This piece is the backbone of a rubber-track unit and stands in the belt's middle plane; 60 are needed a year. With y to the rear and z up from the ground, it holds a 65 mm bearing housing at (-490, 125) and a 100 mm one at (580, 135), and 60 mm square tubes at (165, 420) and (-165, 350) carry it. An idler carrier is clamped by M12 bolts at y -555 and -495, z 296, with 30 mm of adjustment. Bogies rocking about (270, 150) and (-205, 150) need a stop at z 196. A 280 mm sprocket turns at (370, 570). Belt lugs 30 mm high run round the rear wheel, 180 mm across, and up to the sprocket in this same plane. At full torque the belt loads the rear housing with 14 kN, forward and up at 35 degrees. A separate beam takes side loads.

Start with the 14 kN at the rear housing. Its line passes within 6 mm of the rear tube's centre, so it hardly turns the plate about that tube. Just above the housing, though, it runs about 40 mm off the middle of a neck 115 mm wide. There 0.56 kN m adds 25 MPa of bending to 10 MPa of pressure. At 35 MPa a 10 mm S355 plate is ample in its own plane, and the laser cuts the whole outline with every opening.

The lugs shape the edges. Round the rear housing the plate is a saddle that covers only the upper front. From there its rear edge runs parallel to the belt, 11 mm clear of the lug tips. The front housing sits in a half-round saddle too. Below the sprocket the top edge dips to leave about 23 mm.

The underside is straight at z 196, so both bogies stop against it without added blocks. The tubes pass through square openings with 0.3 mm of play and are welded. Two slots, 13.5 mm wide with 30 mm between their end centres, let the idler carrier slide before it is clamped. A window with round corners lies ahead of the rear wheel.

The model, in CadQuery:

```python
"""Track web."""

import math
import cadquery as cq

CLEAR = {3: 3.4, 4: 4.5, 5: 5.5, 6: 6.6, 8: 9, 10: 11, 12: 13.5, 14: 15.5}  # clearance holes
WELD_GAP = 0.3  # play of a piece that is put through a cut hole and welded
BELT_T = 25
CLEAT_H = 20
BELT_IN = CLEAT_H + BELT_T
ROAD_D = 140
IDLER_D = 180
AXLE_Z = BELT_IN + ROAD_D / 2
REAR_WHEEL = (580, BELT_IN + IDLER_D / 2)
FRONT_IDLER = (-640, 296)
FRONT_WHEEL = (-490, AXLE_Z + 10)  # 10 higher than the bogies' wheels: it bears when the machine tips forward
HOUSING_D = 65
SADDLE = 44  # half width of the ears round a bearing housing
REAR_HOUSING_D = 100
REAR_SADDLE = 64
FRAME_T = 10
WEB_FLOOR, WEB_NOSE = 196, -586
WEB_HEEL = 60  # degrees up the rear housing, where the web's rear edge starts: it runs along the belt, clear of the lugs
WEB_TOP = [(555, 345, 20), (505, 400, 30), (300, 410, 60), (190, 500, 30), (-165, 440, 200), (WEB_NOSE, 342, 15)]
WEB_WINDOW = [(500, 308), (460, 362), (320, 367), (320, 308)]
OUTRIGGERS, OUTRIGGER_W, OUTRIGGER_WALL = [(165, 420), (-165, 350)], 60, 5
CARRIER_BOLTS = (85, 145)
TENSION_TRAVEL = 30


def side():
    """A workplane on the web's inner face, x along the machine and y up."""
    return cq.Workplane("YZ", origin=(-FRAME_T / 2, 0, 0))


def outline(points, r=0):
    """A plate with round corners; a point's third number is its own radius."""
    corners = [p[:2] for p in points]
    shape = cq.Sketch().polygon(corners + corners[:1])
    for p in points:
        if radius := (p[2] if len(p) > 2 else r):
            corner = cq.selectors.NearestToPointSelector((*p[:2], 0))
            shape = shape.vertices(corner).fillet(radius).reset()
    return side().placeSketch(shape).extrude(FRAME_T)


def polar(centre, r, degrees):
    return centre[0] + r * math.cos(math.radians(degrees)), centre[1] + r * math.sin(math.radians(degrees))


def holes(d, *places):
    return side().pushPoints(places).circle(d / 2).extrude(FRAME_T)


def outrigger_holes():
    return (
        side()
        .pushPoints(OUTRIGGERS)
        .rect(OUTRIGGER_W + WELD_GAP, OUTRIGGER_W + WELD_GAP)
        .extrude(FRAME_T)
        .edges("|X")
        .fillet(2 * OUTRIGGER_WALL)
    )


(rear_y, rear_z), (front_y, front_z) = REAR_WHEEL, FRONT_WHEEL
underside = [(WEB_NOSE, WEB_FLOOR + SADDLE, 60), (front_y - SADDLE, front_z), (front_y + SADDLE, front_z), (front_y + 2 * SADDLE, WEB_FLOOR, 20),
             (rear_y - REAR_SADDLE - 30, WEB_FLOOR, 20), (rear_y - REAR_SADDLE, rear_z), REAR_WHEEL, polar(REAR_WHEEL, REAR_SADDLE, WEB_HEEL)]
carrier_slots = (
    side()
    .pushPoints([(FRONT_IDLER[0] + y, FRONT_IDLER[1]) for y in CARRIER_BOLTS])
    .slot2D(TENSION_TRAVEL + CLEAR[12], CLEAR[12])
    .extrude(FRAME_T)
)
web = (
    outline(WEB_TOP + underside)
    .cut(holes(HOUSING_D + WELD_GAP, FRONT_WHEEL))
    .cut(holes(REAR_HOUSING_D + WELD_GAP, REAR_WHEEL))
    .cut(outrigger_holes())
    .cut(outline(WEB_WINDOW, 20))
    .cut(carrier_slots)
)

result = web
```
